- Joins a rocker pedal to the gearbox's shift shaft. It must go on and come off by hand, then sit without play.
- Datum: the shaft's tip, distances downward.
- Shaft 12 mm with 28 involute serrations, module 0.4, 25°, cut 0.12 mm thin, over the first 10.5 mm. A round waist, 9.2 mm across at its narrowest, lies 10.5 mm down. Both have 12 µm of zinc.
- The gearbox begins 34 mm down.
- A 4 mm steel arm is joined for good to the hub's upper half, its outer face 0.5 mm below the tip. It carries a pad on either side.
- 250 N at 60 mm, so 15 N m either way.
- Rain, mud, road salt.
- 50,000 a year.

A split hub with a pinch bolt meets both wishes: open it slides on by hand, closed it has no play. It is 20 mm long, drop forged in S355, since the arm is welded on. The serrations are broached after welding, so heat cannot spoil them, and zinc follows.

The upper 6.5 mm of the bore are serrated to match the shaft. At 15 N m they carry 15,000/5.6 = 2,680 N on 26 teeth overlapping by 0.67 mm, about 24 MPa; the slit takes most of the other two. Below that the bore is plain, 12.2 mm, so the bolt's hole does not cut through teeth.

The M6 bolt crosses 8.5 mm from the axis, at the height of the waist. It reaches 0.5 mm inside the shaft's outline, so the pedal cannot slip off even if the bolt works loose. The price is a thin edge where its hole breaks into the bore.

A 1.6 mm slit runs to the end of the lugs and leaves room to close.

The part in CadQuery (millimetres):

```python
"""Pedal hub. z = 0 is its lower face, 20.5 mm below the shaft's tip, and z runs up toward the tip."""

from math import acos, cos, degrees, pi, radians, sin, tan
import cadquery as cq

SELECTOR_D = 12
SERRATIONS = 28
SERRATION_MODULE = 0.4
HUB_H = 20
PEDAL_HUB_R = 9
LUG_W = 18
LUG_L = 14.5
LUG_R = 2
SLIT = 1.6
PINCH_Y = -8.5
SERRATION_R, SERRATION_ANGLE = SERRATION_MODULE * SERRATIONS / 2, 25
HUB_TEETH, HUB_BORE = (5.3, 6.08), SELECTOR_D + 0.2  # clear of the shaft's root fillets and tips, so that the flanks bear
HUB_PLAIN = HUB_H / 2 + 3.5  # the serrations begin above the bolt's hole, which would leave stubs of them in the slit


def polar(r, angle):
    return r * cos(radians(angle)), r * sin(radians(angle))


def serrations(inner, outer, play=0):
    """Involute teeth between two radii, thinned by the play on the pitch circle."""
    def involute(r):
        a = acos(SERRATION_R * cos(radians(SERRATION_ANGLE)) / r)
        return tan(a) - a

    half = (pi * SERRATION_MODULE / 2 - play) / 2 / SERRATION_R + involute(SERRATION_R)
    middle = (inner + outer) / 2
    root, flank, tip = [degrees(half - involute(r)) for r in (inner, middle, outer)]
    pitch = 360 / SERRATIONS

    section = cq.Workplane("XY").moveTo(*polar(inner, -root))
    for k in range(SERRATIONS):
        a = k * pitch
        section = (
            section
            .threePointArc(polar(middle, a - flank), polar(outer, a - tip))
            .lineTo(*polar(outer, a + tip))
            .threePointArc(polar(middle, a + flank), polar(inner, a + root))
            .threePointArc(polar(inner, a + pitch / 2), polar(inner, a + pitch - root))
        )
    return section.close()


hub = (
    cq.Workplane("XY")
    .moveTo(-PEDAL_HUB_R, 0)
    .threePointArc((0, PEDAL_HUB_R), (PEDAL_HUB_R, 0))
    .lineTo(PEDAL_HUB_R, -LUG_L)
    .lineTo(-PEDAL_HUB_R, -LUG_L)
    .close()
    .extrude(HUB_H)
    .edges("|Z and <Y")
    .fillet(LUG_R)
)

hub = (
    hub
    .cut(serrations(*HUB_TEETH).extrude(HUB_H))
    .cut(cq.Workplane("XY").center(0, -LUG_L).rect(SLIT, 2 * LUG_L).extrude(HUB_H))
    .cut(cq.Workplane("XY").circle(HUB_BORE / 2).extrude(HUB_PLAIN))
)

pinch = cq.Workplane("YZ").center(PINCH_Y, HUB_H / 2)
hub = (
    hub
    .cut(pinch.circle(3).extrude(LUG_W, both=True))
    .cut(pinch.circle(3.3).extrude(LUG_W))
)

result = hub
```
